A trainer's crank upright, a box tube 80 mm long by 40 mm wide, stands over the crank axis on a horizontal spine tube 50 mm wide with 2 mm walls. A sloping stay 40 mm wide lands on the same spine 116 to 151 mm ahead of the axis. Something is needed between them and the spine, because the pedal force rocks the upright sideways by about 94 Nm at every turn and its walls stand inside those of the spine. Behind, it is butt-welded to a 6 mm plate, 48 mm wide, that ends 50 mm behind the axis; ahead, a brake post stands at 200 mm. All of it is welded steel, used indoors. The run is 4,000 a year, too few for a press die.

Standing directly on the spine, the upright's walls would press on a 2 mm top 3 mm inside the side walls and flex it at each turn. Over the upright's 40 mm width, 94 Nm is a pair of forces of about 2.4 kN. A flat plate carries them out to the side walls.

I make it 6 mm thick and 48 mm wide, like the plate it meets, so that the butt weld joins equal sections and both sides keep a 1 mm step to the spine. It is 230 mm long, from -50 to 180 mm. One piece then carries both upright and stay, with 29 mm beyond the stay and 20 mm left to the brake post.

S235 welds easily and is stiff enough here. The outline is a plain rectangle with 4 mm corners, laser-cut, tumbled and coated with the frame.

The part in FreeCAD (millimetres):

```python
"""Shoe."""

import FreeCAD as App
import Part
from FreeCAD import Vector

REAR_X = -230
BASE_W = 50
PLATE_T = 6
PLATE_NOSE = 180
SHOE_L = 230
END_HALF = BASE_W / 2 - 1

# leads the load of upright and stay into the side walls of the base tube
shoe = Part.makeBox(
    SHOE_L, 2 * END_HALF, PLATE_T, Vector(REAR_X + PLATE_NOSE, -END_HALF, 0)
)
upright_edges = [e for e in shoe.Edges if e.BoundBox.ZLength > PLATE_T / 2]
result = shoe.makeFillet(4, upright_edges)
Part.show(result)
```
